A lead screw shifts the crucible pockets of a vacuum evaporator. This part lets a person turn it by hand, outside the chamber.

- Screw end: 7.97 mm shaft, standing 20 mm out of a flat plate. A flat on it, 8 mm long and 3.5 mm from the axis, is centred 11 mm from the plate.
- Crank handle: M4 stud 7 mm long, 6 mm foot, 30.5 mm grip.
- Turning the screw takes 0.17 N·m. The fingers may feel 20 N at most, over 80 turns from end to end.
- A 1.5 mm sheet lies on the plate from 9.5 mm above the shaft's axis.
- Room: handle included, 99 mm out from the plate; water fittings begin 28 mm below the axis.
- One person lifts the whole source, so keep it light.
- It stays on during a 230 °C bake.
- 40 a year.

The crank radius comes first. At 20.5 mm the handle needs 170 N·mm / 20.5 mm = 8 N, well under the 20 N allowed. A 50.8 mm disc with 1.5 mm chamfers leaves a flat face of 23.9 mm radius, which just holds the handle's foot (20.5 + 3 = 23.5 mm). The disc is 11 mm thick and takes the whole 7 mm stud.

A 19 mm hub holds the disc 21 mm off the plate, leaving room for fingers and for a key to the M4 set screw. That screw presses on the shaft's flat, so the wheel cannot slip round. The hub ends 2.5 mm from the plate and so clears the sheet there by 1 mm.

The 8 mm bore is blind: it stops 1 mm past the shaft's tip and leaves the front closed. Everything but the two tapped holes is round, so the wheel is turned, from aluminium to save mass, and anodised.

The part in build123d (millimetres):

```python
"""Handwheel. z runs from the disc's front face toward the plate, which lies at z = 32.
Names that end in _X count from the plate instead, and are negative outside it."""

from math import cos, radians, sin
from typing import NamedTuple
from build123d import *

def ring(diameter, count, start=0):
    angles = [radians(start + 360 * i / count) for i in range(count)]
    return [(diameter / 2 * cos(a), diameter / 2 * sin(a)) for a in angles]


PITCH = {3: 0.5, 4: 0.7, 5: 0.8, 6: 1, 12: 1}
CLEAR = {3: 3.4, 4: 4.5, 5: 5.5, 6: 6.6}
SUNK = 2.24  # a countersunk head, in thread diameters
JOURNAL = 8
LEAD_IN = 0.5
SHAFT_X = -20
FLAT_X = -11
WHEEL_X, WHEEL_D, WHEEL_T, WHEEL_EDGE, HUB_D, WHEEL_L = -32, 50.8, 11, 1.5, 19, 29.5
WHEEL_BORE, HUB_GROOVE = WHEEL_X + WHEEL_L - SHAFT_X + 1, 3
CRANK_AT = ring(41, 1, -80)[0]
UP = (0, 0, 1)
PY = (0, 1, 0)
BASE = (Align.CENTER, Align.CENTER, Align.MIN)


class Holes(NamedTuple):
    """Like holes: their mouths and the way in. A tapped hole's depth is that of its thread."""
    name: str
    places: list
    way: tuple
    d: float
    depth: float
    kind: str = "through"  # through or blind; flat, tapped, reamed, bored, chamfered or countersunk

    @property
    def core(self):
        return self.d - PITCH[self.d] if "tapped" in self.kind else self.d

    @property
    def core_depth(self):
        return self.depth + {"blind tapped": 2, "blind flat tapped": 1.5}.get(self.kind, 0) * PITCH.get(self.d, 0)

    @property
    def sink(self):
        if "chamfered" in self.kind:
            return self.d + 2 * LEAD_IN
        return SUNK * next(m for m in CLEAR if CLEAR[m] == self.d) if "countersunk" in self.kind else 0


def level(places, z):
    return [(u, v, z) for u, v in places]


def drill(table):
    for h in table:
        with Locations(*[Plane(origin=p, z_dir=h.way) for p in h.places]):
            Cylinder(h.d / 2, h.depth, align=BASE, mode=Mode.SUBTRACT)
            if h.core_depth > h.depth:
                Cylinder(h.core / 2, h.core_depth, align=BASE, mode=Mode.SUBTRACT)
            if h.kind == "blind":  # the drill's point
                with Locations((0, 0, h.depth)):
                    Cone(h.d / 2, 0, 0.3 * h.d, align=BASE, mode=Mode.SUBTRACT)
            if h.sink:
                Cone(h.sink / 2, h.d / 2, (h.sink - h.d) / 2, align=BASE, mode=Mode.SUBTRACT)


def span(u0, v0, u1, v1, mode=Mode.ADD):
    with Locations(((u0 + u1) / 2, (v0 + v1) / 2)):
        Rectangle(abs(u1 - u0), abs(v1 - v0), mode=mode)


def turned(profile, table=()):
    """A piece of revolution about z, from its (radius, z) corners."""
    with BuildPart() as part:
        with BuildSketch(Plane.XZ):
            Polygon(*profile, align=None)
        revolve(axis=Axis.Z)
        drill(table)
    return part.part


WHEEL = [(0, 0), (WHEEL_D / 2 - WHEEL_EDGE, 0), (WHEEL_D / 2, WHEEL_EDGE), (WHEEL_D / 2, WHEEL_T - WHEEL_EDGE),
         (WHEEL_D / 2 - WHEEL_EDGE, WHEEL_T), (HUB_D / 2, WHEEL_T), (HUB_D / 2, WHEEL_L), (0, WHEEL_L)]
WHEEL_HOLES = [Holes("handle", level([CRANK_AT], 0), UP, 4, WHEEL_T, "through tapped"),
               Holes("set screw", [(0, -HUB_D / 2, FLAT_X - WHEEL_X)], PY, 4, HUB_D / 2 - 2, "through tapped")]

with BuildPart() as part:
    add(turned(WHEEL, WHEEL_HOLES))
    with Locations((0, 0, WHEEL_L)):
        Hole(JOURNAL / 2, WHEEL_BORE)
    with BuildSketch(Plane.XZ):
        span(HUB_D / 2 - 0.5, WHEEL_L - HUB_GROOVE - 1, HUB_D / 2, WHEEL_L - HUB_GROOVE)
    revolve(axis=Axis.Z, mode=Mode.SUBTRACT)

result = part.part
```
